This ring passes the thrust of a boring head from a steering joint into a tubular shield. One sits in each of two shields, so eight a year.

Datum: the shield's axis and the ring's face away from the joint.

The shield is a rolled tube of 680 mm bore, and the ring sits in it. Two lugs stand on the other face, opposite each other, each with a foot 146 mm wide that reaches from 255 to 300 mm off the axis. M20 screws pass through the ring into them at (±52, ±277.5). Each lug brings 350 kN along the axis. A steering cylinder's fork passes through the middle, out to radius 240.

In one shield a hatch is seated at radius 339, with M10 screws at 257 and 292 degrees and an 8 mm dowel at 298, all 19 mm from the datum face. Its opening takes the shell away from 250 to 301 degrees, and ends 34 mm past the datum face, toward the joint. So one lug, at 270 degrees, has no shell behind it. From the opening's end the shell is whole again, as far as its own end 187 mm from the datum face.

The lugs press 62.5 mm inside the shell, so the ring is bent: 350 kN × 62.5 mm = 21.9 kNm at each lug. Spread at 45 degrees over about 270 mm of a 60 mm plate, that is 135 MPa. A 40 mm plate would see about 300.

At the hatch the load must go round the opening, 293 mm from edge to edge. The shell on the joint's side bridges it, as a band 153 mm deep and 20 mm thick. Built in at both ends, this takes 350 kN × 293 mm / 8 = 12.8 kNm, which is 164 MPa. The ring's weld on the joint's side brings the load into the band: a 10 mm fillet sees about 165 MPa over the opening's 300 mm.

The ring itself is twisted there, for no shell behind it takes the lug's 21.9 kNm. Half goes to each side: 10.9 kNm in a section of 84 × 60 mm is about 160 MPa in shear, which counts as 275 MPa in tension. S355 of this thickness yields at 335, so 60 mm holds, with little to spare. At 50 mm it would be about 380.

It is flame-cut from S355. The outside is 1 mm smaller in radius than the shell, because a rolled tube is never quite round. Four short lands stand out to 0.1 mm, and the fitter dresses these to centre it.

The 510 mm bore supports the lugs' feet from their inner edge, and clears the fork by 15 mm.

Four 22 mm holes take the M20 screws. The hatch's threads and dowel hole are made in the rim before welding. Both rings get them, so one drawing serves both shields; in the other shield they stay empty.

The model, in FreeCAD:

```python
"""Shield frame. The front shield's is turned over, and leaves the hatch's holes empty."""

import math
import FreeCAD as App
import Part
from FreeCAD import Vector

SIDES = (1, -1)  # right, left
PITCH = {3: 0.5, 6: 1, 8: 1.25, 10: 1.5, 12: 1.75, 16: 2, 20: 2.5, 24: 3}  # ISO metric coarse
TAP_DRILL = {3: 2.5, 6: 5, 8: 6.8, 10: 8.5, 12: 10.2, 16: 14, 20: 17.5, 24: 21}
CLEAR = {3: 3.4, 6: 6.6, 8: 9, 10: 11, 12: 13.5, 16: 17.5, 20: 22, 24: 25}  # ISO 273
FIT = 0.1
WELD_GAP = 1
LANDS, LAND_ARC = (40, 140, 220, 320), 3  # a plate touches its shell only on these, which the fitter dresses
COVER_SCREW_Z = 15
PEG_D = 8
PEG_IN = 17
ADAPTER_Y, ADAPTER_T = 137, 110
SHIELD_R, SHIELD_T = 360, 20
SHIELD_IN = SHIELD_R - SHIELD_T
UNIT_REAR = ADAPTER_Y + ADAPTER_T
HATCH_L = 297
HATCH_SCREWS = (257, 292)
HATCH_PEG = 298
GIMBAL_Z = 670
GIMBAL_LUG_T = 45
LUG_SCREW_X = 52
FRAME_R, FRAME_T, FRAME_GAP = 255, 60, 100


def sin(degrees):
    return math.sin(math.radians(degrees))


def cos(degrees):
    return math.cos(math.radians(degrees))


def polar(radius, degrees, z=0):
    return Vector(radius * cos(degrees), radius * sin(degrees), z)


def arc(radius, start, end):
    return Part.Arc(*(polar(radius, a) for a in (start, (start + end) / 2, end))).toShape()


def shell_disc(radius, lands=LANDS):
    """A plate that is welded into a rolled shell of this bore."""
    rim, land = radius - WELD_GAP, radius - FIT
    edges = []
    for angle, following in zip(lands, lands[1:] + (lands[0] + 360,)):
        start, end = angle + LAND_ARC, following - LAND_ARC
        edges += [
            arc(land, angle - LAND_ARC, start),
            Part.makeLine(polar(land, start), polar(rim, start)),
            arc(rim, start, end),
            Part.makeLine(polar(rim, end), polar(land, end)),
        ]
    return Part.Face(Part.Wire(edges))


def bore(shape, diameter, depth, places):
    """A flat-bottomed hole, down from each place."""
    for point, out in places:
        # starts 1 mm outside the surface
        shape = shape.cut(Part.makeCylinder(diameter / 2, depth + 1, point + out, -out))
    return shape


def blind(shape, diameter, depth, places):
    """A drilled hole with its point, down from each place."""
    shape = bore(shape, diameter, depth, places)
    for point, out in places:
        tip = diameter / 2 * sin(31) / cos(31)
        shape = shape.cut(Part.makeCone(diameter / 2, 0, tip, point - out * depth, -out))
    return shape


def tapped(shape, size, depth, places):
    """A blind thread, drilled three pitches deeper."""
    shape = blind(shape, TAP_DRILL[size], depth + 3 * PITCH[size], places)
    return bore(shape, size, depth, places)


def radial(radius, angles, heights):
    """Places on a shell, each a point and its outward direction."""
    return [(polar(radius, a, z), polar(1, a)) for a in angles for z in heights]


HATCH_SCREW_Z = (COVER_SCREW_Z, HATCH_L - COVER_SCREW_Z)
LUG_SCREWS = [(x * LUG_SCREW_X, y * (FRAME_R + GIMBAL_LUG_T / 2)) for y in SIDES for x in SIDES]
HATCH_R = SHIELD_IN - WELD_GAP


def cover_seat(shape, radius, angles, peg, z):
    """A cover's threads and its dowel's hole, in a plate's edge."""
    shape = tapped(shape, 10, 20, radial(radius, angles, [z]))
    return blind(shape, PEG_D, PEG_IN + 2, radial(radius, [peg], [z]))


ring = shell_disc(SHIELD_IN).extrude(Vector(0, 0, FRAME_T))
ring = ring.cut(Part.makeCylinder(FRAME_R, FRAME_T))
for x, y in LUG_SCREWS:
    ring = ring.cut(Part.makeCylinder(CLEAR[20] / 2, FRAME_T, Vector(x, y, 0)))
ring = cover_seat(ring, HATCH_R, HATCH_SCREWS, HATCH_PEG, UNIT_REAR + HATCH_SCREW_Z[1] - (GIMBAL_Z - FRAME_GAP - FRAME_T))

result = ring.removeSplitter()
Part.show(result)
```
